A toy quadcopter holds its height with a pressure sensor on its circuit board, and gusts from the rotors would upset the reading. We need something over the sensor that calms the air but still lets slow pressure changes through.

The sensor is 2.5 x 2 mm and stands 0.95 mm above the board. Its centre is 3.6 mm from the board's edge, and connectors stand 5.3 mm away from it on either side along that edge. A round post in the canopy, 2 mm across, comes down over the sensor and ends 3.63 mm above the board. Nothing may block the sensor's port, glue included. 100,000 a year.

Open-cell foam does this: air seeps through it slowly, so gusts are damped while the mean pressure still arrives. It is die cut from strip, which needs no mould.

The pad is 6 mm square with 1 mm corners. Centred on the sensor it stays 0.6 mm inside the board's edge and clear of the connectors. It leaves a border of at least 1.75 mm round the sensor, where it can be stuck to the board without glue near the port.

It is 4 mm thick. Between the sensor's top and the post there are 3.63 − 0.95 = 2.68 mm, so the foam is squeezed by a third. That holds it in place even if the glue lets go.

The model, in build123d:

```python
"""Barometer pad. Open-cell foam, drawn as cut and not as squeezed."""

from build123d import *

PAD_W = 6
PAD_R = 1
PAD_T = 4

with BuildPart() as pad:
    with BuildSketch():
        RectangleRounded(PAD_W, PAD_W, PAD_R)
    extrude(amount=PAD_T)

result = pad.part
```
